- On a closed drum, a mixer's C-clamp has no rim that it can grip. This part gives it one.
- Two level 14 mm steel rods carry it. Datum: the midpoint between their axes, which are 71 mm apart where they meet this part.
- The clamp's fixed jaw lies on the side that the rods come from. Its ledge is 57 mm above the datum, with a 10 mm radius between jaw and ledge. The part should sit close under that ledge.
- A pad with a 15 mm flat presses from the other side, 18 mm above the datum, with up to 7.5 kN.
- The drum's chime passes beneath, as close as 12.8 mm below the datum.
- The joints to the rods need 3 mm of flat surface all round.
- Wet place; 1,000 a year.

Jaw and pad squeeze a flat piece between them, so a laser-cut plate of S235 will do. At 7.5 kN the pad presses with 7,500/177 = 42 N/mm². The plate is 94 × 67 × 6 mm, and is zinc plated after welding.

The rods pass through two 14.4 mm holes, so they can be welded on both faces. At least 4.1 mm of plate remains round each hole, room for a 3 mm fillet. This sets the width of 94 mm.

The foot is 11.3 mm below the rods' axes, which clears the chime by 1.5 mm.

The top edge is bevelled on the jaw's side, 5 mm across the thickness and 8.7 mm down the face. A square edge would meet the jaw's radius 10 mm below the ledge. With the bevel, the plate rises to within 1.3 mm of it. The bevel is ground after cutting.

The part in build123d (millimetres):

```python
"""Adapter plate. Stands in for the drum's rim between the clamp's jaws.

The origin is the middle of the full 94 x 67 outline, on the face that lies on the fixed jaw, 22.2 above the brief's datum; y is up, z points toward the pad.
THROAT, PLATE_Z and ROD_Z are heights from a level 127 above the datum."""

from math import cos, radians, sin, sqrt
from build123d import *

JAW_FACE = -21
JAW_ROOT_R = 10                         # between jaw and ledge
THROAT = -70
PLATE_W, PLATE_H, PLATE_T, PLATE_CORNER = 94, 67, 6, 3
PLATE_BEVEL, PLATE_BEVEL_ANGLE = 5, 30  # the top edge's bevel, across the thickness
PLATE_Z = THROAT - JAW_ROOT_R + sqrt(JAW_ROOT_R ** 2 - (JAW_ROOT_R - PLATE_BEVEL) ** 2) - PLATE_H / 2
ROD_D = 14
ROD_Z, LOOP_R, LOOP_SPLAY = -127, 33, 1
ROD_HOLE = ROD_D + 0.4                  # each leg passes through the plate, with a 3 fillet all round and a second weld behind
CUP_X = -157
WELD_GAP = 0.1
LOOP_LEG = (JAW_FACE + PLATE_T - WELD_GAP - CUP_X + (LOOP_R - ROD_D / 2) * sin(radians(LOOP_SPLAY))) / cos(radians(LOOP_SPLAY))
LOOP_END = Vector(polar(LOOP_R, 90 + LOOP_SPLAY)) + polar(LOOP_LEG, LOOP_SPLAY)
ROD_PLACES = [(side * LOOP_END.Y, ROD_Z - PLATE_Z) for side in (1, -1)]

with BuildPart() as plate:
    with BuildSketch():
        RectangleRounded(PLATE_W, PLATE_H, PLATE_CORNER)
        with Locations(*ROD_PLACES):
            Circle(ROD_HOLE / 2, mode=Mode.SUBTRACT)
    extrude(amount=PLATE_T)
    # A bevel clears the radius at the jaw's root
    split(bisect_by=Plane((0, PLATE_H / 2, PLATE_BEVEL), z_dir=(0, *polar(1, 90 + PLATE_BEVEL_ANGLE))))

result = plate.part
```
